- Two of these stop a plug-in meter as it is pushed into its jaws, one at each side of the box; 100,000 a year.
- Datum: the meter's axis; heights from the box's rear face (mm).
- Meter: its base bears between radii 82.5 and 87, at height 78. It is pushed home with 445 N, shared by both supports.
- Side wall: inner face 97.3 from the axis, with two 4.2 holes at ±35 along the wall, height 69.5. It is galvanised steel, painted before the supports are riveted on.
- Cover: its inner face rests on the supports at height 83.8.
- Live jaws reach radius 63.6 and height 68.2. Keep 12.7 away from them.
- Damp outdoor air inside the box; the support must be earthed through the wall.

Each support takes 222 N. At the ends of its arc the load stands about 25 mm from the wall, so a root 90 mm long and 2 mm thick bends at 222 x 25 / 60 = 93 MPa. S355 carries that with ease.

The part is a shelf with a flange down the wall. The shelf steps from 83.8 mm, where the cover rests, down to the meter's seat at 78. The step follows the meter's circle, so it can't be folded. I press it from a blank with open 2 mm radii, then trim it and pierce it from the side.

The inner edge is cut to radius 80 mm, which leaves about 16 mm to the live jaws. The flange ends at height 63, below its two rivets. Zinc plating protects the steel and keeps its surface conducting. That alone doesn't earth the support, as the wall's paint lies between them. Before the box is painted, the wall's inner face must be masked behind each flange, 95 mm long and from height 62 to 82, so that the rivets clamp zinc on bare zinc.

The model, in CadQuery:

```python
"""Meter support."""

from math import cos, radians, sin, tan
import cadquery as cq

T = 1.2
BOX_W = 203
FRONT = 85
STEP = 3
INNER_X = BOX_W / 2 - STEP - T
SUPPORT_T, SUPPORT_BEND_R, SUPPORT_L, SUPPORT_ANGLE, SUPPORT_EDGE_R = 2, 2, 90, 28, 80
SUPPORT_TOP, SUPPORT_SEAT = FRONT - T - SUPPORT_T / 2, 77
SUPPORT_LINE = [(0, 81), (77.5, 81), (82.5, SUPPORT_SEAT), (87, SUPPORT_SEAT), (91, SUPPORT_TOP), (120, SUPPORT_TOP)]
SUPPORT_FOOT = 63
RIVET_HOLE = 4.2
RIVET_Y = 35
RIVET_Z = 69.5
GRIP = T + SUPPORT_T


def strip(line, t, r):
    """Section of a strip that is bent along a centre line, with inside radius r."""
    points = [cq.Vector(x, z, 0) for x, z in line]
    ways = [(b - a).normalized() for a, b in zip(points, points[1:])]

    # ends of the straight lengths, each with its direction
    ends = [(points[0], ways[0])]
    for p, d0, d1 in zip(points[1:-1], ways, ways[1:]):
        setback = (r + t / 2) * tan(d0.getAngle(d1) / 2)
        ends += [(p - d0 * setback, d0), (p + d1 * setback, d1)]
    ends.append((points[-1], ways[-1]))

    upper = [(p.x - d.y * t / 2, p.y + d.x * t / 2) for p, d in ends]
    lower = [(p.x + d.y * t / 2, p.y - d.x * t / 2) for p, d in reversed(ends)]

    section = cq.Workplane("XZ").moveTo(*upper[0])
    for side in (upper, lower):
        if side is lower:
            section = section.lineTo(*lower[0])
        for i, p in enumerate(side[1:]):
            section = section.tangentArcPoint(p, relative=False) if i % 2 else section.lineTo(*p)
    return section.close()


def folded(line, t, r, length):
    """A bent strip, centred on the plane of its section."""
    return strip(line, t, r).extrude(length / 2, both=True)


def support_form(length, foot):
    edge, flange = INNER_X - SUPPORT_T - SUPPORT_BEND_R, INNER_X - SUPPORT_T / 2
    return (
        strip(SUPPORT_LINE, SUPPORT_T, SUPPORT_BEND_R)
        .revolve(360, (0, 0, 0), (0, 1, 0))
        .intersect(
            cq.Workplane("XY", origin=(edge / 2, 0, 0))
            .box(edge / 2, length, FRONT, centered=(False, True, False))
        )
        .union(folded([(edge - 0.5, SUPPORT_TOP), (flange, SUPPORT_TOP), (flange, foot)], SUPPORT_T, SUPPORT_BEND_R, length))
    )


corner = SUPPORT_L / 2 / tan(radians(SUPPORT_ANGLE))
edge_x = SUPPORT_EDGE_R * cos(radians(SUPPORT_ANGLE))
edge_y = SUPPORT_EDGE_R * sin(radians(SUPPORT_ANGLE))

outline = (
    cq.Workplane("XY")
    .moveTo(edge_x, -edge_y)
    .lineTo(corner, -SUPPORT_L / 2)
    .lineTo(INNER_X, -SUPPORT_L / 2)
    .lineTo(INNER_X, SUPPORT_L / 2)
    .lineTo(corner, SUPPORT_L / 2)
    .lineTo(edge_x, edge_y)
    .threePointArc((SUPPORT_EDGE_R, 0), (edge_x, -edge_y))
    .close()
    .extrude(FRONT)
)

rivet_holes = (
    cq.Workplane("YZ", origin=(INNER_X, 0, RIVET_Z))
    .pushPoints([(v * RIVET_Y, 0) for v in (-1, 1)])
    .circle(RIVET_HOLE / 2)
    .extrude(GRIP, both=True)
)

result = support_form(SUPPORT_L, SUPPORT_FOOT).intersect(outline).cut(rivet_holes)
```
